- Carries a side brush of a floor sweeper on its gearmotor shaft, which points down.
- Datum: gearbox face; distances downward, in mm.
- Shaft: 10 diameter, ends at 26, with a flat 1 deep from 6 to 26.
- Above the hub: a mounting plate to 3, and four screw heads of 7.6 on a 40 circle, down to 5.2.
- Brush: its top face belongs at 24. It has a 16.2 centre bore and three 5.5 holes on a 42 circle, in a disc 5 thick there. It is changed from below with a hex key, while the hub stays on.
- 100 rpm; 1.8 N m rated, 4 N m when jammed.
- Grit and hair. 400 a year.

Two jobs set the shape: grip a short shaft, and give the brush a true face to seat on. Both come from one lathe part in 6061-T6, with the bore reamed to 10 mm, then anodised.

The flange is 54 mm across and 7.5 mm thick, with three M5 threads on the 42 mm circle. An M5 x 12 screw through the 5 mm disc gets 7 mm of thread. In a jam each screw carries 4 / (3 × 0.021) = 63 N. Below the flange a 16 mm spigot, 3 mm long, centres the brush, so the screws need not.

Above it the hub narrows to a 24 mm neck, which passes inside the gearbox screw heads and stops 2 mm short of the mounting plate. An M5 set screw enters the neck 12 mm above the brush face, clear of the flange, so a key reaches it from the side. It bears on the shaft's flat, so the hub cannot creep round.

The part in OpenSCAD (millimetres):

```openscad
// Brush hub. Origin on the face that the brush seats on, 24 below the gearbox face; z points up, toward the gearbox.

$fn = 96;

BRUSH_PCD = 42;
BRUSH_SHAFT = 10;
HUB_H = 19;
HUB_FLANGE = 7.5;
HUB_GRUB_Z = 12;
eps = 0.01;

HUB_PROFILE = [
    [7.5, -3], [8, -2.5], [8, 0], [26.5, 0], [27, 0.5], [27, HUB_FLANGE],
    [12, HUB_FLANGE], [12, HUB_H - 0.5], [11.5, HUB_H]
];

module rod(d, z0, z1) {
    translate([0, 0, z0])
        cylinder(d = d, h = z1 - z0);
}

module ring(pcd, count, first = 0) {
    for (k = [0 : count - 1])
        rotate([0, 0, first + 360 / count * k])
            translate([pcd / 2, 0, 0])
                children();
}

difference() {
    rotate_extrude()
        polygon(concat([[0, -3]], HUB_PROFILE, [[0, HUB_H]]));

    rod(BRUSH_SHAFT, -3 - eps, HUB_H + eps);

    ring(BRUSH_PCD, 3, 60)
        rod(5, -eps, HUB_FLANGE + eps);

    translate([0, 0, HUB_GRUB_Z])
        rotate([0, 90, 0])
            rod(5, 0, 12 + eps);
}
```
